- Fixed foot of a robot arm in a wet parlour; 100 a year. Heights are from the floor, x and y from the arm's vertical axis.
- Below: plate, top at 25; four M16 bolts at x, y ±158; 12 mm pins at (150, −111) and (−150, 111).
- Above: reducer on a face at 235, pilot 120, twelve M12 on a 190 circle, screwed from below. Its 344 mm flange turns above 268, and under it a stop dog on a 347 mm circle, down to 237.
- On the axis: pressed cable tube, 55 outside, 48 inside, standing at 210.
- Connector panel at y −252: M6 at x ±120, heights 52, 160, 262, and at x −13 and 4, heights 48, 267. Plugs need x ±106, heights 62 to 250.
- Roof plate at 274: M6 at x ±90, y −222 and −174.
- End-stop posts at y 135: M12 at x ±117, heights 163 and 201; 38 kN along x.
- Oil drain M16 x 1.5; 5 mm zeroing hole.
- Tilting moment 2,700 N m.

The base joins a round reducer seat, a square foot and a flat panel, with cables passing through the middle. A sand casting makes that hollow shape in one piece without costly tooling. The base doesn't move, so its mass costs no drive torque, and I take ductile iron for its stiffness and strong threads.

The skirt has a 10 mm wall and the panel's neck 13. The deck is 25 mm thick under the reducer's screw heads, which are spot-faced from inside. Tilting is worst across the corners, where it puts 2,700 / 0.447 = 6.0 kN on one foot bolt. The feet are 27 mm thick there, and a rib runs from each up the skirt.

The neck's top has a round relief, cast 358 mm wide at the flange, which leaves the turning flange 7 mm all round. A 352 mm cut faces only its floor, at 235. The stop dog runs closer: 2 mm above that face and just over 2.5 mm inside its edge. A 2 mm groove round the panel opening takes a foam gasket, so the panel still seats on metal. The stop posts, drain and zeroing hole each get a milled flat, so that drills meet the sloping cast skin squarely.

The part in CadQuery (millimetres):

```python
"""Base."""

import math
import cadquery as cq

PLATE_T = 25  # floor plate; the mounting face lies on it
STOCK, DRAFT, LEAD = 3, 0.03, 0.8  # machining stock and slope of the castings; lead-in of seats
RIM_BREAK = 0.4
CLEAR = {3: 3.4, 4: 4.5, 5: 5.5, 6: 6.6, 8: 9, 10: 11, 12: 13.5, 16: 17.5}
PORT = 16
DRIVE_FIT = 0.08
GAUGE_D, GAUGE_DEPTH = 5, 7  # each axis is zeroed by a gauge with a pin in a reamed hole of each of its two links
FOAM_GROOVE = 2
FOAM_ROOM = 0.3
MIDDLE = [(0, 0)]


def polar(r, angle, at=(0, 0)):
    return at[0] + r * math.cos(math.radians(angle)), at[1] + r * math.sin(math.radians(angle))


def circle_of(count, r, start=0, at=(0, 0)):
    return [polar(r, start + 360 * k / count, at) for k in range(count)]


def grid(us, vs, at=(0, 0)):
    return [(at[0] + u, at[1] + v) for u in us for v in vs]


def square(half, at=(0, 0)):
    return grid((-half, half), (-half, half), at)


FEET, FOOT_R, FOOT_TOP, FOOT_SPOT = square(158), 30, 52, 34
BASE_TOP, BASE_DECK, BASE_R, BASE_SKIRT, BASE_WALL, BASE_PILOT = 235, 210, 140, 150, 10, 120
NECK_HALF, NECK_FACE, NECK_TOP, NECK_RELIEF, NECK_WALL = 128, -252, 274, 178, 13
PANEL_WAY, PANEL_WAY_R, PANEL_RIM, PANEL_GASKET = (-106, 106, 62, 250), 8, 14, (3, 8)  # the opening behind the panel, the depth of its rim, and how far outside it the gasket begins and ends
LEFT_SCREWS, MEDIA_SCREWS = (grid((side,), (52, 160, 262)) + grid((middle,), (48, 267)) for side, middle in ((-120, -13), (120, 4)))
PANEL_SCREWS = LEFT_SCREWS + MEDIA_SCREWS
ROOF_SCREWS = grid((-90, 90), (-222, -174))
TUBE_D = 55
TUBE_BORE = 48
PILOT_DEPTH = 6
FOOT_PINS, FOOT_PIN, FOOT_PIN_IN = [(150, -111), (-150, 111)], (12, 30), 16
DRAIN_Z, DRAIN_IN, DRAIN_FACE, DRAIN_D, DRAIN_TAP = 220, 38, 137, 10, 22  # lets the oil of A1 out from under its reducer
BASE_GAUGE, BASE_GAUGE_FACE = (-52, 221), -127  # in a milled flat
SLIDER_RING = (16, 30, 8)
CRUSH_L = 36
SLIDER_HALF = 20
SLIDER_TRAVEL = 41
POST_T = 24
POST_Y = (135, 178)
POST_Z = (150, 234)
ROD_HALF = SLIDER_HALF + SLIDER_TRAVEL + SLIDER_RING[2] + CRUSH_L
POST_X, POST_HOLES = (-ROD_HALF - POST_T / 2, ROD_HALF + POST_T / 2), (163, 201)
POST_SCREWS = grid(POST_X, POST_HOLES)
A1_CARRIER_SCREWS = circle_of(12, 95, 15)


def across(axis, level=0):
    """A workplane across that axis."""
    return cq.Workplane({"x": "YZ", "y": "XZ", "z": "XY"}[axis], origin=tuple(level * (axis == c) for c in "xyz"))


def reach(axis, a, b):
    """The extrusion from a to b; the XZ plane faces -y."""
    return a - b if axis == "y" else b - a


def holes(axis, spots, d, a, b):
    return across(axis, a).pushPoints(spots).circle(d / 2).extrude(reach(axis, a, b))


def outline(corners, r=0):
    """A wire from corners (u, v) or (u, v, radius)."""
    points, legs = [cq.Vector(c[0], c[1], 0) for c in corners], []
    for k, (p, c) in enumerate(zip(points, corners)):
        radius = c[2] if len(c) > 2 else r
        if not radius:
            legs.append((p,))
            continue
        a, b = (points[k - 1] - p).normalized(), (points[(k + 1) % len(points)] - p).normalized()
        half = a.getAngle(b) / 2
        along = radius / math.tan(half)
        legs.append((p + a * along, p + (a + b).normalized() * (radius * (1 / math.sin(half) - 1)), p + b * along))
    edges = []
    for leg, following in zip(legs, legs[1:] + legs[:1]):
        if len(leg) > 1:
            edges.append(cq.Edge.makeThreePointArc(*leg))
        edges.append(cq.Edge.makeLine(leg[-1], following[0]))
    return cq.Wire.assembleEdges(edges)


def rectangle(u0, u1, v0, v1, r=0, grow=0):
    return outline([(u0 - grow, v0 - grow), (u1 + grow, v0 - grow), (u1 + grow, v1 + grow), (u0 - grow, v1 + grow)], r and r + grow)


def drawn(workplane, *wires):
    """Puts wires on a workplane, ready to extrude or revolve."""
    place = cq.Location(workplane.plane)
    return workplane.newObject([wire.moved(place) for wire in wires]).toPending()


def prism(axis, a, b, *wires):
    return drawn(across(axis, a), *wires).extrude(reach(axis, a, b))


def layers(*sections):
    wires = [wire.moved(cq.Location(cq.Vector(0, 0, level))) for level, wire in sections]
    return cq.Workplane(obj=cq.Solid.makeLoft(wires, True))


def turned(profile):
    """Revolves corners (radius, level) or (radius, level, rounding)."""
    return drawn(cq.Workplane("XZ"), outline(profile)).revolve(360, (0, 0, 0), (0, 1, 0))


def seat(d, mouth, floor):
    """A bore with a lead-in."""
    lead = math.copysign(LEAD, floor - mouth)
    return turned([(0, mouth), (d / 2 + LEAD, mouth), (d / 2, mouth + lead), (d / 2, floor), (0, floor)])


def gauge_hole(axis, spot, skin):
    return holes(axis, [spot], GAUGE_D, skin - math.copysign(GAUGE_DEPTH, skin), skin + math.copysign(3, skin))


def mill_flat(casting, flat, floor):
    """Mills a flat and breaks the rim that the cut has left in the cast skin. The skin strays, so the fettler does this by hand."""
    cutter = prism("z", floor, BASE_TOP, flat)
    cutter_edges = cq.Compound.makeCompound(cutter.edges().vals())
    box = cutter.val().BoundingBox()
    near = cq.selectors.BoxSelector(
        (box.xmin - 0.1, box.ymin - 0.1, box.zmin - 0.1),
        (box.xmax + 0.1, box.ymax + 0.1, box.zmax + 0.1),
        boundingbox=True,
    )

    def in_skin(edge):
        return cq.Vertex.makeVertex(*edge.positionAt(0.5).toTuple()).distance(cutter_edges) > 1e-3

    return casting.cut(cutter).edges(near).filter(in_skin).chamfer(RIM_BREAK)


def stop_pad(grow):
    """The pad of the A1 stop in plan. Its ends run out into the skirt."""
    end = ROD_HALF + POST_T + STOCK + grow
    half = [(end, POST_Y[0] + STOCK + grow, 4), (end, 104, 10), (112 + grow, 62)]
    return outline(half + [(-x, *rest) for x, *rest in half[::-1]])


def foot(grow):
    end = math.hypot(*FEET[0]) + FOOT_R + 4 + grow
    return outline([(100, -70 - grow), (end, -FOOT_R + 4 - grow, 22), (end, FOOT_R - 4 + grow, 22), (100, 70 + grow)])


def neck(grow):
    return rectangle(-NECK_HALF - grow, NECK_HALF + grow, NECK_FACE - STOCK, -40)


def blend(way, grow):
    return outline([(way * 120, -170), (way * 120, -204 - grow), (way * 156, -192 - grow), (way * 156, -170)])


def base_outside():
    low = PLATE_T - STOCK
    body = turned([(0, low), (BASE_SKIRT + 12, low), (BASE_SKIRT + 11, 42, 4), (BASE_SKIRT - 2, 46, 6), (BASE_R, BASE_TOP + STOCK), (0, BASE_TOP + STOCK)])
    leg = layers((low, foot(1)), (FOOT_TOP + 2, foot(0)))
    rib = layers((FOOT_TOP, rectangle(125, 202, -8, 8, 4)), (150, rectangle(125, 146, -5, 5, 4)))
    for angle in (45, 135, 225, 315):
        body = body.union(leg.rotate((0, 0, 0), (0, 0, 1), angle))
        body = body.union(rib.rotate((0, 0, 0), (0, 0, 1), angle))
    body = body.union(layers((low, stop_pad(4)), (POST_Z[1], stop_pad(0))))
    body = body.union(layers((low, neck(5)), (NECK_TOP + STOCK, neck(0))))
    for way in (-1, 1):  # blends between the neck and the feet
        body = body.union(layers((low, blend(way, 1)), (FOOT_TOP, blend(way, 0))))
    root, tip = NECK_TOP + 2 * STOCK, BASE_TOP + STOCK
    return body.cut(turned([(0, root), (NECK_RELIEF + DRAFT * (root - tip), root), (NECK_RELIEF, tip), (0, tip)]))


def base_room():
    half = NECK_HALF - NECK_WALL
    return (
        turned([(0, 0), (BASE_SKIRT - BASE_WALL, 0), (BASE_R - BASE_WALL, BASE_DECK - STOCK, 14), (0, BASE_DECK - STOCK)])
        .union(prism("x", -half, half, outline([(NECK_FACE + PANEL_RIM, 42), (-156, 42), (-152, BASE_TOP - 12), (-190, BASE_TOP - 12), (-190, NECK_TOP - 14), (NECK_FACE + PANEL_RIM, NECK_TOP - 14)], 6)))
        .union(prism("y", NECK_FACE - 30, NECK_FACE + PANEL_RIM + 8, panel_way(0)))
        .union(prism("y", -170, -100, outline([(-60, 42, 6), (60, 42, 6), (60, 180, 25), (-60, 180, 25)])))  # harness window, down to the floor so that the plugs' room drains
    )


def band(face, span, room=0):
    """The strip that runs round a face of some growth: a foam gasket or, with room at its sides, its groove."""
    return face(span[1] + room), face(span[0] - room)


def panel_way(grow):
    return rectangle(*PANEL_WAY, PANEL_WAY_R, grow)


POST_FLATS = [rectangle(x - 26, x + 26, POST_Y[0], POST_Y[0] + 22, 10.5) for x in POST_X]
DRAIN_FLAT = rectangle(DRAIN_FACE, DRAIN_FACE + 22, -50, 50, 10.5)
GAUGE_FLAT, GAUGE_FLAT_Z = rectangle(BASE_GAUGE_FACE - 22, BASE_GAUGE_FACE, BASE_GAUGE[0] - 20, BASE_GAUGE[0] + 20, 10.5), BASE_GAUGE[1] - 9

base = (
    base_outside()
    .cut(base_room())
    .cut(prism("z", 0, PLATE_T, rectangle(-300, 300, -300, 300)))
    .cut(prism("z", NECK_TOP, NECK_TOP + 20, rectangle(-300, 300, -300, 0)))
    .cut(prism("y", NECK_FACE - 20, NECK_FACE, rectangle(-160, 160, 0, 300)))
    .cut(holes("z", MIDDLE, 2 * NECK_RELIEF - 4, BASE_TOP, NECK_TOP))
    .cut(seat(BASE_PILOT, BASE_TOP, BASE_TOP - PILOT_DEPTH))
    .cut(seat(TUBE_D - DRIVE_FIT, BASE_TOP - PILOT_DEPTH, BASE_DECK))
    .cut(holes("z", MIDDLE, TUBE_BORE, BASE_DECK - 10, BASE_DECK))
    .cut(holes("z", A1_CARRIER_SCREWS, CLEAR[12], BASE_DECK, BASE_TOP))
    .cut(holes("z", A1_CARRIER_SCREWS, 22, BASE_DECK - 10, BASE_DECK))
    .cut(holes("z", FEET, 18, PLATE_T, FOOT_TOP))
    .cut(holes("z", FEET, FOOT_SPOT, FOOT_TOP, FOOT_TOP + 20))
    .cut(holes("y", PANEL_SCREWS, 6, NECK_FACE, NECK_FACE + 16))
    .cut(prism("y", NECK_FACE, NECK_FACE + FOAM_GROOVE, *band(panel_way, PANEL_GASKET, FOAM_ROOM)))
    .cut(holes("z", ROOF_SCREWS, 6, NECK_TOP - 15, NECK_TOP))
    .cut(holes("z", FOOT_PINS, FOOT_PIN[0] + 0.1, PLATE_T, PLATE_T + FOOT_PIN_IN))
)
for flat, floor in (*((flat, POST_Z[0]) for flat in POST_FLATS), (DRAIN_FLAT, DRAIN_Z - 14), (GAUGE_FLAT, GAUGE_FLAT_Z)):
    base = mill_flat(base, flat, floor)
base = (
    base.cut(holes("y", POST_SCREWS, 12, POST_Y[0] - 26, POST_Y[0]))
    .cut(holes("z", [(DRAIN_IN, 0)], 8, DRAIN_Z, BASE_TOP - PILOT_DEPTH))
    .cut(holes("x", [(0, DRAIN_Z)], DRAIN_D, DRAIN_IN - 6, DRAIN_FACE))
    .cut(holes("x", [(0, DRAIN_Z)], PORT, DRAIN_FACE - DRAIN_TAP, DRAIN_FACE))
    .cut(gauge_hole("x", BASE_GAUGE, BASE_GAUGE_FACE))
)

result = base
```
